- One sheet of a servo motor's stator core. The finished stack is 110 mm long.
- Outside: shrunk into an aluminium seat of 120 H7 (0 to +0.035 mm). Nothing else holds it against 43 N m, up to 110 °C.
- Inside: a rotor of 78.7 mm, with eight magnet poles, turns at 3,000 rpm.
- Winding: 12 coils, each spanning 45 degrees, one coil side to a slot. Each side is 46 wires of 0.9 mm, drawn in through the slot's mouth, with a 0.25 mm lining round them.
- The stacking, winding and shrinking fixtures must find the stack's angle.
- Sheets are bonded to each other.
- 1,100,000 a year.

Eight poles at 3,000 rpm give 200 Hz, so the core is thin electrical steel: 0.5 mm M400-50A, coated with bonding varnish. At more than a million sheets a year a progressive die is the only sensible route.

The outside is 120.2 mm, which leaves 0.165 to 0.2 mm of interference. Aluminium outgrows steel by 0.0014 mm per kelvin at this size, so at least 0.039 mm is left at 110 °C. The 80 mm bore leaves 0.65 mm to the rotor.

Twelve coils have 24 sides, hence 24 slots. The teeth are parallel, 5.4 mm wide, so their flux density stays even, and the slots widen outward to a round floor at 53.2 mm radius that the lining can follow. The mouths are 2.5 mm wide, enough for the wires to pass.

One notch in the rim, 4.5 mm wide, clocks the stack. It stands behind a tooth, where it takes least from the flux path.

CAD program (build123d, mm):

```python
"""Stator lamination."""

import math
from build123d import *

STATOR_D = 120
STATOR_BORE = 80
SHRINK = 0.2  # 0.165 at least in the H7 seat, which loses 0.0014 a kelvin: at 110 C the fit holds 500 N m, and it lets go at 140 C
SHEET = 0.5
SLOTS, SLOT_MOUTH, TIP_R, SHOULDER_R, SLOT_FLOOR_R, TOOTH_W = 24, 2.5, 41, 42, 53.2, 5.4
SLOT_PITCH = 360 / SLOTS
SLOT_CENTRE_R = (SLOT_FLOOR_R + TOOTH_W / 2) / (1 + math.sin(math.radians(SLOT_PITCH / 2)))  # of the round floor between two parallel teeth
NOTCH_W, NOTCH_H, NOTCH_R, NOTCH_FLOOR_R = 4.5, 3.5, 0.5, 57.5  # clocks the stack on the stacking, winding and shrinking fixtures


def polar(radius, angle):
    return radius * math.cos(math.radians(angle)), radius * math.sin(math.radians(angle))


SLOT_ANGLES = [SLOT_PITCH * (k + 0.5) for k in range(SLOTS)]


def rounded(length, width, radius):
    with BuildSketch() as sketch:
        RectangleRounded(length, width, radius)
    return sketch.face()


def notch_outline():
    return Pos(0, NOTCH_FLOOR_R + NOTCH_H / 2) * rounded(NOTCH_W, NOTCH_H, NOTCH_R)


def slot_half(radius, inset=0.0):
    """Half the width of a slot between parallel teeth."""
    angle = math.radians(SLOT_PITCH / 2)
    return (radius * math.sin(angle) - TOOTH_W / 2 - inset) / math.cos(angle)


def pear(inset, *points):
    """A slot along x: these corners on one side of its mouth, straight flanks and a round floor."""
    along, across = polar(SLOT_FLOOR_R - SLOT_CENTRE_R - inset, 90 + SLOT_PITCH / 2)
    flank = [*points, (SLOT_CENTRE_R + along, across)]
    with BuildSketch() as sketch:
        with BuildLine():
            sides = Polyline(*reversed(flank), *((x, -y) for x, y in flank))
            ThreePointArc(sides @ 1, (SLOT_FLOOR_R - inset, 0), sides @ 0)
        make_face()
    return sketch.face()


def slot_outline():
    return pear(0, (STATOR_BORE / 2 - 1, SLOT_MOUTH / 2), (TIP_R, SLOT_MOUTH / 2), (SHOULDER_R, slot_half(SHOULDER_R)))


with BuildPart() as lamination:
    with BuildSketch():
        Circle((STATOR_D + SHRINK) / 2)
        Circle(STATOR_BORE / 2, mode=Mode.SUBTRACT)
        with PolarLocations(0, SLOTS, SLOT_ANGLES[0]):
            add(slot_outline(), mode=Mode.SUBTRACT)
        add(notch_outline(), mode=Mode.SUBTRACT)
    extrude(amount=SHEET)

result = lamination.part
```
